- Holds a wheel of a tracked chassis between two welded plates; the wheel turns, this part stands still.
- Datum: the wheel's middle. The plates' inner faces are 51 to each side, give or take what welding leaves. They are 10 thick.
- Two 6205 bearings, 25 bore and 15 wide, must sit with their facing sides 27 from the middle. Their inner rings are 33.6 outside. The wheel's bore between them is 45.
- Left of the bearings a loose spacer, 25.1 bore and 9 long, meets the plate, which has a 17 mm hole. On the right a sleeve slides through the plate; it takes the shaft's end 8 deep and then narrows to 17.
- The wheel goes in between the plates with this part, the bearings and the spacer in place; the sleeve follows through the right plate.
- Load: 9.4 kN at the wheel, from ground and belt together. Wet and gritty. 900 a year.

Everything is stacked along one line, so I let two end bolts clamp the stack: plate, spacer, inner ring, and a collar on this bar. The collar is 54 long, which sets the bearings' distance, and 30 in diameter, so it touches only the inner rings.

The bar is 98 long. It ends 2 mm short of each plate, so the wheel slides into its fork freely and the bolts always pull on the stack, never on the bar's ends.

The 17 mm holes suit M16. Each end is tapped 32 deep. At the bearing, 4.7 kN acts 21.5 mm inside the plate's middle, which makes 101 N m; a 25 mm section with a 16 mm hole sees 79 MPa. C45 carries that without heat treatment.

It is turned from bar, with 1 mm chamfers to lead the bearings on, and zinc plated with masking.

CAD program (OpenSCAD, mm):

```openscad
// Axle.

$fn = 96;

WHEEL_W = 98;
BEARING_BORE = 25;
BEARING_GAP = 54;
COLLAR_D = 30;
AXLE_L = WHEEL_W;  // 2 short of each plate, so that a wheel goes freely into its fork
AXLE_THREAD = 16;
AXLE_TAP_DEPTH = 32;
AXLE_DRILL_DEPTH = 41;
CHAMFER = 1;

eps = 0.01;

// The corners of an upper half, followed by those of the lower.
function mirrored(points) =
    concat(points, [for (i = [len(points) - 1:-1:0]) [points[i][0], -points[i][1]]]);

// A blind tapped hole from z = 0 down, with a chamfered mouth and the drill's point.
module tapped_hole(d, pitch, thread, drill) {
    core = (d - pitch) / 2;
    rotate_extrude()
        polygon([
            [0, eps],
            [d / 2 + 0.5, eps],
            [d / 2 + 0.5, 0],
            [d / 2, -0.5],
            [d / 2, -thread],
            [core, -thread],
            [core, -drill],
            [0, -drill - core * tan(20)]
        ]);
}

// A turned bar from its corners, the highest first, tapped M16 at both ends.
module tapped_bar(corners) {
    top = corners[0][1];
    bottom = corners[len(corners) - 1][1];
    difference() {
        rotate_extrude()
            polygon(concat([[0, top]], corners, [[0, bottom]]));
        translate([0, 0, top])
            tapped_hole(AXLE_THREAD, 2, AXLE_TAP_DEPTH, AXLE_DRILL_DEPTH);
        translate([0, 0, bottom])
            rotate([180, 0, 0])
                tapped_hole(AXLE_THREAD, 2, AXLE_TAP_DEPTH, AXLE_DRILL_DEPTH);
    }
}

length = AXLE_L;

seat = BEARING_BORE / 2;
end = length / 2;

tapped_bar(mirrored([
    [seat - CHAMFER, end],
    [seat, end - CHAMFER],
    [seat, BEARING_GAP / 2],
    [COLLAR_D / 2, BEARING_GAP / 2]
]));
```
